A two-armed lever keeps the two jaws of a gripper centred. Its arms are a pair of flat plates that swing on a fixed post, and this piece joins them and carries the bearings.

- Post: 40 mm diameter, upright, with 68.4 mm between its shoulder and the washer on top.
- Bearings: two flanged bronze bushes, pressed in from both ends; 48 mm outside, 25 mm long under a 3 mm flange.
- Arm plates: 12 mm thick, 22 mm apart, placed evenly about mid-height.
- Load: 9 kN square to the post while the gripper holds work, with a slow swing of 87 degrees.
- Both bushes must be greased from one M10 × 1 nipple, reachable from the side.

Two a year.

I start from the post. Between shoulder and washer there are 68.4 mm; two 3 mm flanges and 0.4 mm of play leave 62 mm for the hub. The bushes fill 25 mm from each end, so a ring 12 mm high stays open between them. The nipple's 10 mm hole enters exactly there, at mid-height, and one shot of grease reaches both bushes. On the outside it comes out in the 22 mm gap between the arm plates.

The bushes see 9000 / (2 × 25 × 40) = 4.5 MPa, which is light for bronze.

Outside the hub is 70 mm, an 11 mm wall round the 48 mm bore. That is enough to weld both plates on and to hold the nipple's thread. It is turned from S355 bar with stock left in the bore, and bored for the bushes after welding, because the heat pulls it out of round.

CAD program (build123d, mm):

```python
"""Lever hub."""

from build123d import *

HUB_D, HUB_BORE, HUB_H = 70, 48, 62
BASE = (Align.CENTER, Align.CENTER, Align.MIN)


def turned(profile):
    """Half the section of a round piece, from (diameter, z) corners; a third number chamfers that corner."""
    with BuildSketch(Plane.XZ) as section:
        Polygon(*[(d / 2, z) for d, z in chamfered(profile)], align=None)
    return section.sketch


def chamfered(profile):
    corners = []
    for before, (d, z, *size), after in zip([profile[-1], *profile], profile, [*profile[1:], profile[0]]):
        for other in (before, after) if size else ():
            way = Vector(other[0] / 2 - d / 2, other[1] - z).normalized() * size[0]
            corners.append((d + 2 * way.X, z + way.Y))
        corners += [] if size else [(d, z)]
    return corners


HUB_PROFILE = [(HUB_BORE, 0, 1), (HUB_D, 0, 1), (HUB_D, HUB_H, 1), (HUB_BORE, HUB_H, 1)]
NIPPLE_TAP = (10, 10)

with BuildPart() as hub:
    revolve(turned(HUB_PROFILE), Axis.Z)
    with Locations(Plane.XZ.shift_origin((0, 0, HUB_H / 2))):  # greases both bushes
        Cylinder(NIPPLE_TAP[0] / 2, HUB_D, align=BASE, mode=Mode.SUBTRACT)

result = hub.part
```
